A harvester head reads stem diameter from the angle of its right roller arm. An angle sensor is fixed to the body, on the arm's pivot axis, and needs a magnet turning in front of it; this part carries the magnet. Measure from the rear face of the arm's back plate. A fixed body plate, 15 mm thick, stands 75 to 90 mm behind that face and ends 55 mm below the axis. The sensor's face is at 110 mm. The magnet is an M6 screw, 6 mm of thread under a 1 mm head, and must sit on the axis with about 2 mm to the sensor. The arm swings 56.4°, evenly to each side of straight down where this part passes the plate's edge. Loads are only shaking and the odd twig. Volume: 150 a year.

The magnet has to get from the arm to the far side of a fixed plate, so the part is a hook that passes under the plate's edge and comes back up to the axis. It is cut in one piece from 12 mm S355 and welded to the arm's back plate, with no joint that could slip and shift the reading.

At each end of the swing the hook stands 28° from straight down. With its inner edge at 70 mm radius, the nearest corner is still 58.4 mm below the axis, 3.4 mm clear of the plate. The leg is 22 mm wide and widens to 42 mm at the weld.

The crosspiece runs from 94 to 107 mm: 4 mm behind the plate, with the magnet's head 2 mm from the sensor. Welding would move a finished hole, so the M6 thread is cut afterwards, in line with the arm's bore.

The model, in build123d:

```python
"""Sensor arm. It reaches from the right arm's back round the rear plate's edge, and holds a magnet on the arm's axis; x is the radius, and the rear face of the arm's back plate lies at y = 150."""

import math
from build123d import *

REAR_Y = 225
REAR_T = 15
BACK = REAR_Y + REAR_T
ARM_BACK_Y = 135
ARM_BACK_T = 15
GAUGE_ARM = (70, 92)
GAUGE_T = 12
GAUGE_Y = 257
UP = (0, 0, 1)
RIGHT = (1, 0, 0)
AFT = (0, 1, 0)
CUT = Mode.SUBTRACT
HANGING = (Align.CENTER, Align.CENTER, Align.MAX)
PITCH = {3: 0.5, 4: 0.7, 6: 1, 8: 1.25, 10: 1.5, 12: 1.75, 16: 2, 20: 2.5}


def facing_up(edges):
    face = Face(Wire(edges))
    return face if face.normal_at().Z > 0 else -face


def outline(corners):
    """A face from corners (x, y) or (x, y, radius)."""
    points, runs = [Vector(c[0], c[1]) for c in corners], []
    for k, (p, corner) in enumerate(zip(points, corners)):
        a, b = (points[k - 1] - p).normalized(), (points[(k + 1) % len(points)] - p).normalized()
        r, half = (*corner, 0)[2], math.radians(a.get_angle(b)) / 2
        runs.append((p + a * r / math.tan(half), p + (a + b).normalized() * (r / math.sin(half) - r), p + b * r / math.tan(half)) if r else (p,))
    return joined(runs)


def joined(runs):
    edges = []
    for run, following in zip(runs, runs[1:] + runs[:1]):
        edges += [Edge.make_three_point_arc(*run)] if len(run) == 3 else []
        edges += [Edge.make_line(run[-1], following[0])] if (Vector(run[-1]) - Vector(following[0])).length > 1e-6 else []
    return facing_up(edges)


def at(x=0, y=0, z=0, up=UP, along=None):
    """A place with the piece's z pointing up and its x along."""
    return Location(Plane((x, y, z), x_dir=along or (AFT if abs(up[0]) > 0.99 else RIGHT), z_dir=up))


def ported(places, d, pitch, thread, depth):
    """Holes that run down the places' z, tapped at the mouth."""
    with Locations(*places):
        Cylinder(d / 2, thread, align=HANGING, mode=CUT)
        Cylinder((d - pitch) / 2, depth, align=HANGING, mode=CUT)


(near, far), foot = GAUGE_ARM, ARM_BACK_Y + ARM_BACK_T
with BuildPart() as part:
    extrude(outline([(near - 4, foot), (far + 16, foot), (far, foot + 40, 40), (far, GAUGE_Y, 16), (-9, GAUGE_Y, 2), (-9, BACK + 4, 2), (near, BACK + 4, 6), (near, foot + 10)]), GAUGE_T)
    ported([at(0, GAUGE_Y, GAUGE_T / 2, AFT)], 6, PITCH[6], 8, GAUGE_Y - BACK)

result = part.part
```
